- Pump wheel of a pool cleaner: it lifts filtered water through a short round duct and out at the top.
- Duty: at least 14 m³/h at no more than 2,800 rpm, clockwise seen from above. The motor gives 0.2 N m, 0.28 at its peak.
- Datum: the upper end of the vertical shaft, Z up.
- Shaft: 8 mm across, with a flat that leaves 7 mm, over the last 17 mm. An M4 thread in its end takes a pan-head screw and a washer.
- Duct: bore 70.9 mm at Z -13, narrowing to 70.5 mm at Z 2. A grille lies at Z 11.5.
- Fine sand may pass. Chlorinated water, 15 to 35 °C.
- 20,000 a year.

A large flow against a small head suits a propeller. Three blades have a pitch of 45 mm, so at 2,800 rpm they would advance the water at 2.1 m/s. Through the duct's 3,760 mm² that is 28 m³/h without slip, twice the duty, which leaves room for losses.

Each blade spans 94 degrees. Three of them cover 282, so there is a gap between neighbours. A plain two-part mould can then open along the axis, with its parting face winding up through each blade. That keeps the wheel cheap. A hub that narrowed upward all the way would catch in the lower half of the mould, by 0.14 mm a side under each blade's high end. So it narrows upward only above the parting face, which slopes back down across each gap, and downward below it, by 0.6 degrees each way.

The diameter of 68 mm leaves 1.3 to 1.4 mm at the tips, enough for sand and for some run-out. Glass-filled PP keeps the blades stiff, which are 2.1 mm thick at most and 1.6 mm at the tips, and absorbs hardly any water.

The hub is 13.3 to 14 mm across, with a D-shaped bore on the shaft's flat. At 0.28 N m the flat is pressed near its edge, 2.6 mm off the middle, with only about 110 N. A 3 mm floor rests on the shaft's end under the screw.

The model, in build123d:

```python
"""Impeller. The hub's lower end lies on z = 0; the shaft's end, the brief's datum, is at z = 14."""

import math
from build123d import *

CUT, KEEP = Mode.SUBTRACT, Mode.INTERSECT
DRAFT, FINE_DRAFT = 1, 0.6
WALL = 3
SHAFT_D = 8
PUMP_FLAT = 7
IMPELLER_D, IMPELLER_HUB_D, IMPELLER_H, BLADES, BLADE_SPAN, BLADE_PITCH, BLADE_T = 68, 14, 17, 3, 96, 45, 2.2


def tan(degrees):
    return math.tan(math.radians(degrees))


def polar(r, degrees):
    return r * math.cos(math.radians(degrees)), r * math.sin(math.radians(degrees))


def Peg(d, z0, z1, draft=DRAFT, mode=Mode.ADD):
    """A round boss, pin or cored hole: d across at z0, narrower by its draft at z1."""
    h, foot = abs(z1 - z0), Plane((0, 0, z0), x_dir=(1, 0, 0), z_dir=(0, 0, z1 - z0))
    return BasePartObject(Solid.make_cone(d / 2, d / 2 - h * tan(draft), h, foot) if draft else Solid.make_cylinder(d / 2, h, foot), mode=mode)


def prism(outline, z0, z1, angle=DRAFT):
    """An outline drawn out from z0 to z1, where it is narrower by its draft."""
    foot = Plane((0, 0, z0), z_dir=(0, 0, z1 - z0))
    with BuildPart(mode=Mode.PRIVATE) as solid:
        extrude(Pos(0, 0, z0) * outline, amount=abs(z1 - z0), dir=foot.z_dir)
        if angle:
            draft(solid.faces() - solid.faces().filter_by(Plane.XY), foot, angle)
    return solid.part


def figure(points, plane=Plane.XY):
    """A sketch with straight sides."""
    with BuildSketch(plane) as sketch:
        Polygon(*points, align=None)
    return sketch.sketch


def blade_height(angle):
    return 2.4 + angle / 360 * BLADE_PITCH


def blade_section(angle):
    """A blade's section on a radius."""
    z, r = blade_height(angle), IMPELLER_D / 2 + 2
    plane = Plane((0, 0, 0), x_dir=(*polar(1, angle), 0), z_dir=(*polar(1, angle - 90), 0))
    return figure([(3, z - BLADE_T / 2 - 0.3), (r, z - BLADE_T / 2 + 0.3), (r, z + BLADE_T / 2 - 0.3), (3, z + BLADE_T / 2 + 0.3)], plane)


def hub_section(angle):
    """A section on a radius, round the hub and below the mould's parting face."""
    z, r = blade_height(angle % (360 / BLADES)), IMPELLER_HUB_D / 2 + 2
    return Rot(0, 0, angle) * figure([(3, -1), (r, -1), (r, z), (3, z)], Plane.XZ)


floor = IMPELLER_H - WALL
with BuildPart() as blade:
    loft([blade_section(BLADE_SPAN * k / 8) for k in range(9)])
    with BuildSketch():
        with BuildLine():
            ends = polar(IMPELLER_D / 2, 1), polar(IMPELLER_D / 2, BLADE_SPAN - 1)
            ThreePointArc(ends[0], polar(IMPELLER_D / 2, BLADE_SPAN / 2), ends[1])
            Polyline(ends[1], (0, 0), ends[0])
        make_face()
        fillet(vertices().filter_by(lambda v: v.X or v.Y), 9)
    extrude(amount=IMPELLER_H + 2, dir=(0, 0, 1), mode=KEEP)
with BuildPart() as under:  # cut away, so that the hub narrows downward where the mould's lower half forms it
    loft([hub_section(angle) for angle in (24, 48, 72, 96, 120, 144)], ruled=True)  # a blade ends at 96, the next begins at 120
    Peg(IMPELLER_HUB_D - 2 * IMPELLER_H * tan(FINE_DRAFT), IMPELLER_H, -2, FINE_DRAFT, CUT)
with BuildSketch() as bore:  # for the shaft's flat
    Circle(SHAFT_D / 2 + 0.18)
    with Locations((PUMP_FLAT - SHAFT_D / 2 + 0.18, 0)):
        Rectangle(4, SHAFT_D, align=(Align.MIN, Align.CENTER), mode=CUT)
with BuildPart() as impeller:
    Peg(IMPELLER_HUB_D, 0, IMPELLER_H, FINE_DRAFT)
    with PolarLocations(0, BLADES):
        add(under.part, mode=CUT)
        add(blade.part)
    add(prism(bore.sketch, 0, floor, FINE_DRAFT), mode=CUT)
    Peg(SHAFT_D + 1.2, 0, 0.5, 45, CUT)
    Peg(4.4, floor, IMPELLER_H, 0, CUT)

result = impeller.part
```
